Two rotary switches on a camera pedestal's deck select its operating modes, and each needs a knob that a standing operator can turn a quarter turn and read at a glance. The knob lies in a round well 24 mm deep, about 96 mm across at the floor and wider above, and must not stand out of it. From the well's floor, the switch's bush and nut reach up 5 mm, a round shaft 8.5 mm across reaches 6 mm, and a 6 mm square with a gripping spring goes on to 17 mm. The switch needs only finger torque; 160 knobs are wanted a year.

At 160 a year a mould would not pay, so the knob is printed in ABS, face up. The only overhangs are then the 1 mm chamfer round the underside, which at 45 degrees needs no support, and the 6.3 mm ceiling of the shaft's hole, which bridges easily.

The disc is 94 mm across, which leaves more than 1 mm all round in the well. It is 18 mm high: standing on the shaft's shoulder 6 mm above the floor, it clears the bush by 1 mm and ends level with the well's rim.

Two finger wells, 15 mm deep, leave a bar 14 mm wide across the middle. The bar is both the grip and the pointer. It also gives the square hole 3.85 mm of wall on each side. That hole is 12 mm deep for 11 mm of shaft, so the knob seats on the shoulder and not on the shaft's end. It is drawn 6.3 mm square, because printed holes come out 0.1 to 0.2 mm tight: at the shaft's own 6 mm the knob would not slide down to the shoulder, while 6.3 mm leaves 0.1 to 0.2 mm of play. The spring takes up that play. A 7 mm rim and a 3 mm floor tie the bar into the disc, and the corners of the wells are rounded to R 5 for the fingers.

The model, in OpenSCAD:

```openscad
// Mode knob. A sunk disc with two finger wells and a bar between them. Its underside is z = 0, 6 mm above the well's floor.

$fn = 192;

KNOB_D = 94;
KNOB_WELL = 24;
KNOB_H = KNOB_WELL - 6;
CHAMFER = 1;
eps = 0.01;

module disc() {
    hull() {
        cylinder(d = KNOB_D - 2 * CHAMFER, h = KNOB_H);
        translate([0, 0, CHAMFER])
            cylinder(d = KNOB_D, h = KNOB_H - 2 * CHAMFER);
    }
}

module wells() {
    offset(r = 5) offset(delta = -5)
        difference() {
            circle(r = KNOB_D / 2 - 7);
            square([14, KNOB_D], center = true);
        }
}

difference() {
    disc();
    translate([0, 0, 3])
        linear_extrude(KNOB_H)
            wells();
    // for the switch's 6 mm square shaft; it prints 0.1 to 0.2 tight
    translate([-6.3 / 2, -6.3 / 2, -eps])
        cube([6.3, 6.3, 12 + eps]);
}
```
